- We need 12,000 a year of a middle gear for a small robot's gearbox. It takes the drive from one pinion and hands it to a larger wheel on the same neighbouring axis.
- It spins freely on a 2 mm hardened steel core, which itself turns the same way at a quarter of its speed.
- Datum: the core's axis, with z = 0 at the lower stop, a 4.4 mm hub face. The upper stop is at z = 6.4.
- Input: 12 teeth, module 0.5, 20°, shift +0.3, axis 12 mm away, z = -1.8 to 2.7; reduction 3:1.
- Output: a 32-tooth unshifted wheel on that same axis, z = 4.0 to 5.8; reduction 2:1.
- Housing walls stand 9.8 mm from the axis at the nearest.
- 800 rpm; 30 N mm at stall; greased.

Both ratios follow from the 12 mm centre distance. A 36-tooth wheel meets the 12-tooth pinion, and a 16-tooth pinion drives the 32-tooth wheel. The input pinion is shifted +0.3, so the large wheel takes -0.3 to keep the distance. Its tip is 18.8 mm across, which leaves 0.4 mm to the nearest wall.

The wheel is 2.2 mm thick and the small pinion stands 3.6 mm above it, 5.8 mm in all. That leaves 0.6 mm of end play between the stops.

At stall the small pinion carries 30 / 4 = 7.5 N on a 1.8 mm face: 7.5 / (1.8 x 0.5 x 0.295) = 28 MPa. Moulded acetal takes that and slides well on the steel core, with 0.12 mm of play in the bore.

The web under the wheel is sunk 0.6 mm between 4.4 and 12.6 mm diameter, so the gate's stub stays off the running face.

The model, in FreeCAD:

```python
"""First gear. Spins free on the output shaft's core."""

import FreeCAD as App
import Part
from FreeCAD import Vector
from math import acos, cos, pi, radians, sin, tan

PIN_D = 2
LEAD_IN = 0.3
GEAR_PLAY = 0.12
MODULE, PRESSURE_ANGLE, BACKLASH = 0.5, radians(20), 0.05
FIRST_TEETH = 36
PINION_TEETH = 16
SHIFT, DEDENDUM = 0.3, 1.35
FIRST_Z, FIRST_W, FIRST_TOP, FIRST_D = -0.8, 2.2, 5, 18.8
HUB_D = 4.4
WEB_D, WEB_SUNK = 12.6, 0.6


def half_tooth(teeth, shift, radius):
    """Half the angle that an involute tooth takes up at that radius."""
    base = MODULE * teeth / 2 * cos(PRESSURE_ANGLE)
    angle = acos(base / max(radius, base))
    return (pi / 2 + 2 * shift * tan(PRESSURE_ANGLE) - BACKLASH / MODULE) / teeth + tan(PRESSURE_ANGLE) - PRESSURE_ANGLE - tan(angle) + angle


def gear_outline(teeth, z, shift=0.0, gap_first=False, tip=None):
    """Involute teeth at height z, with a tooth on +x, or a gap if gap_first."""
    pitch = MODULE * teeth / 2
    tip, root = tip or pitch + MODULE * (1 + shift), pitch - MODULE * (DEDENDUM - shift)
    foot = max(root, pitch * cos(PRESSURE_ANGLE))
    edges = []
    for k in range(teeth):
        middle = (k + gap_first / 2) * 2 * pi / teeth

        def flank(radius, side, turn=middle):
            angle = turn + side * half_tooth(teeth, shift, radius)
            return Vector(radius * cos(angle), radius * sin(angle), z)

        following = middle + 2 * pi / teeth
        edges.append(Part.Arc(flank(foot, -1), flank((foot + tip) / 2, -1), flank(tip, -1)).toShape())
        edges.append(Part.LineSegment(flank(tip, -1), flank(tip, 1)).toShape())
        edges.append(Part.Arc(flank(tip, 1), flank((foot + tip) / 2, 1), flank(foot, 1)).toShape())
        gap = [flank(foot, 1), flank(root, 1), flank(root, -1, following), flank(foot, -1, following)]
        edges.extend(Part.makePolygon(gap if foot > root else gap[1:3]).Edges)
    return Part.Face(Part.Wire(edges))


def sunk_web():
    """Sinks a wheel's underside between hub and rim, so that the gate's stub stands clear of all that runs past it."""
    rim = Part.makeCone(WEB_D / 2, WEB_D / 2 - LEAD_IN, WEB_SUNK)
    hub = Part.makeCone(HUB_D / 2, HUB_D / 2 + LEAD_IN, WEB_SUNK)
    return rim.cut(hub)


wheel = gear_outline(FIRST_TEETH, 0, -SHIFT, tip=FIRST_D / 2).extrude(Vector(0, 0, FIRST_W))
pinion = gear_outline(PINION_TEETH, FIRST_W, gap_first=True).extrude(Vector(0, 0, FIRST_TOP - FIRST_Z - FIRST_W))
gear = wheel.fuse(pinion).removeSplitter()
gear = gear.cut(sunk_web())
gear = gear.cut(Part.makeCylinder((PIN_D + GEAR_PLAY) / 2, FIRST_TOP - FIRST_Z + 2, Vector(0, 0, -1)))

result = gear
Part.show(result)
```
